- Carries one of the two rubber pads on which a glass fibre is gripped while a blade scratches it from below. The left one also continues the tool's cleave-length scale.
- Datum: the pad's centre on the flat top of a 3 mm aluminium deck.
- Pad: 3 mm along the fibre, 8 across it, 1.5 thick, bonded on. Its top must be 3.0 above the deck.
- Blade plane: 6.5 to the right of the left pad's centre. Scale marks are needed at 5, 6, 7 and 8 mm from that plane.
- Room beside the left pad: the fibre holder ends 2.5 to the left; a moving cam passes 3 to the right.
- Room above: the upper arm comes down to 3.8 above the deck.
- Load: 5 N down on the pad.
- Indoor and site use, with glass dust.
- 6,000 a year, two per tool.

The pad's top sets the glass height over the blade, so this is a stiff metal strip faced to thickness: 1.5 mm, which with the 1.5 mm pad gives 3.0. I mill it from 303 stainless, which needs no coating that would add to the height.

It is 4 mm wide, which clears the holder by 0.5 and the cam by 1. Two ribs, 0.7 high and 8.1 apart, locate the 8 mm pad for bonding. An M2 screw goes through a 2.2 hole 8 mm to each side of the centre; its 3.8 mm head then clears the rib by 0.5. The head ends 3.5 above the deck, under the arm. That makes the strip 20.5 long.

The marks are vees 0.12 deep across the ribs, at 0.5 and 1.5 mm either side of the centre. They are symmetrical, so one piece serves both places; on the right the marks simply have no use. Pad seat, ribs and marks are cut in one set-up.

CAD program (CadQuery, mm):

```python
"""Lower clamp."""

import cadquery as cq

PAD_L = 8
CLAMP_T = 1.5
BLADE_X, PAD_SPAN = 5, 13
PAD_XS = (BLADE_X - PAD_SPAN / 2, BLADE_X + PAD_SPAN / 2)
CLAMP_W, CLAMP_L, CLAMP_HOLES, RIB_W, RIB_H = 4, 20.5, 16, 1.6, 0.7
TICK_H = 0.12
CLAMP_TICKS = [BLADE_X - n - PAD_XS[0] for n in range(5, 9)]  # past the holder's end, which is 9, the scale goes on over the clamp's ribs


def tick(x, top):
    """The vee of one mark of the scale, seen along y."""
    return [(x, top - TICK_H), (x + TICK_H, top), (x - TICK_H, top)]


PAD_SEAT, UPPER_RIBS = PAD_L / 2 + 0.05, PAD_L / 2 + RIB_W

clamp = (
    cq.Workplane("XY")
    .box(CLAMP_W, CLAMP_L, CLAMP_T, centered=(True, True, False))
    .edges("|Z")
    .fillet(1)
    .faces(">Z")
    .workplane()
    .pushPoints([(0, -CLAMP_HOLES / 2), (0, CLAMP_HOLES / 2)])
    .hole(2.2)
)

ribs = (
    cq.Workplane("XY", origin=(0, 0, CLAMP_T))
    .rarray(1, PAD_SEAT + UPPER_RIBS, 1, 2)
    .rect(CLAMP_W, UPPER_RIBS - PAD_SEAT)
    .extrude(RIB_H)
)
clamp = clamp.union(ribs)

for x in CLAMP_TICKS:
    mark = cq.Workplane("XZ").polyline(tick(x, CLAMP_T + RIB_H)).close().extrude(UPPER_RIBS, both=True)
    clamp = clamp.cut(mark)

result = clamp
```
